- Joins a hose boom to the hub that it swings on, and lets it be pulled out by hand for transport.
- Lengths are from the hub's axis, along the boom.
- The hub is 78 mm across. Its socket is 24 mm in diameter, with its floor at 16 mm.
- An M6 thumb screw enters the socket from the side at 27 mm. It must hold the boom against pulling out.
- The boom is an aluminium tube, 35 mm outside and 30 mm inside, welded on. It starts at 45.5 mm.
- Hose and boom weight bend the joint with 40 N m.
- Outdoors, wet, with grit; 200 a year.

The piece fills two round holes and carries bending between them, so it is turned from solid 6061, which welds to the tube.

The stub is 23.92 mm across, 0.08 mm under the socket, so it slides in by hand with little play. It is 23 mm long and stops 0.5 mm short of the socket's floor.

The thumb screw drops into a groove 7 mm wide. The groove runs all round, so it needs no lining up with the tube when that is welded on. Its 20 mm neck is the weakest section: even with the full 40 N m there, 40,000 / 785 is 51 MPa.

A 6 mm collar of the tube's own 35 mm diameter follows. It gives the weld a full edge on both sides and keeps it outside the hub. Beyond it a 29.8 mm plug reaches 15 mm into the tube, holds it in line for welding and backs up the seam.

CAD program (build123d, mm):

```python
"""Boom root. z runs outward along the boom; z = 0 is the stub's inner end, 16.5 mm from the hub's axis."""

import math
from build123d import *

BOOM_D = 35
BOOM_WALL = 2.5
SOCKET_D = 24
LOCK_R = 27
ROOT_R = 16.5
ROOT_STUB = 23
ROOT_COLLAR = 6
PLUG_IN = 15


def outline(points):
    """A flat face through corners (x, y), or (x, y, radius) where they are rounded."""
    spots, runs = [Vector(p[0], p[1]) for p in points], []
    for k, (p, spot) in enumerate(zip(points, spots)):
        a, b = (spots[k - 1] - spot).normalized(), (spots[(k + 1) % len(spots)] - spot).normalized()
        radius, half = p[2] if len(p) > 2 else 0, math.radians(a.get_angle(b)) / 2
        back = radius / math.tan(half)
        runs.append([spot + a * back, spot + (a + b).normalized() * (radius / math.sin(half) - radius), spot + b * back] if radius else [spot])
    edges = []
    for run, following in zip(runs, runs[1:] + runs[:1]):
        if len(run) == 3:
            edges.append(Edge.make_three_point_arc(*run))
        if (following[0] - run[-1]).length > 1e-6:
            edges.append(Edge.make_line(run[-1], following[0]))
    face = Face(Wire(edges))
    return face if face.normal_at().Z > 0 else -face


def chamfered(profile):
    """A turned half section, (radius, z) or (radius, z, chamfer), as plain points."""
    spots, points = [Vector(p[0], p[1]) for p in profile], []
    for k, (p, spot) in enumerate(zip(profile, spots)):
        near = (spots[k - 1], spots[(k + 1) % len(spots)])
        points += [spot + (n - spot).normalized() * p[2] for n in near] if len(p) > 2 else [spot]
    return [(round(p.X, 4), round(p.Y, 4)) for p in points]


def turn(profile, grooves=()):
    """Adds a body of revolution about z to the part in hand, less its grooves (diameter, z from, z to)."""
    revolve(Plane.XZ * outline(chamfered(profile)), Axis.Z)
    for d, z0, z1 in grooves:
        revolve(Plane.XZ * outline([(d / 2, z0), (d / 2 + 10, z0), (d / 2 + 10, z1), (d / 2, z1)]), Axis.Z, mode=Mode.SUBTRACT)


BOOM_PLUG_R = BOOM_D / 2 - BOOM_WALL - 0.1
BOOM_ROOT = [(0, 0), (SOCKET_D / 2 - 0.04, 0, 1), (SOCKET_D / 2 - 0.04, ROOT_STUB), (BOOM_D / 2, ROOT_STUB, 0.5), (BOOM_D / 2, ROOT_STUB + ROOT_COLLAR),
             (BOOM_PLUG_R, ROOT_STUB + ROOT_COLLAR), (BOOM_PLUG_R, ROOT_STUB + ROOT_COLLAR + PLUG_IN, 1), (0, ROOT_STUB + ROOT_COLLAR + PLUG_IN)]
ROOT_GROOVE = [(20, LOCK_R - ROOT_R - 3.5, LOCK_R - ROOT_R + 3.5)]

with BuildPart() as root:
    turn(BOOM_ROOT, ROOT_GROOVE)

result = root.part
```
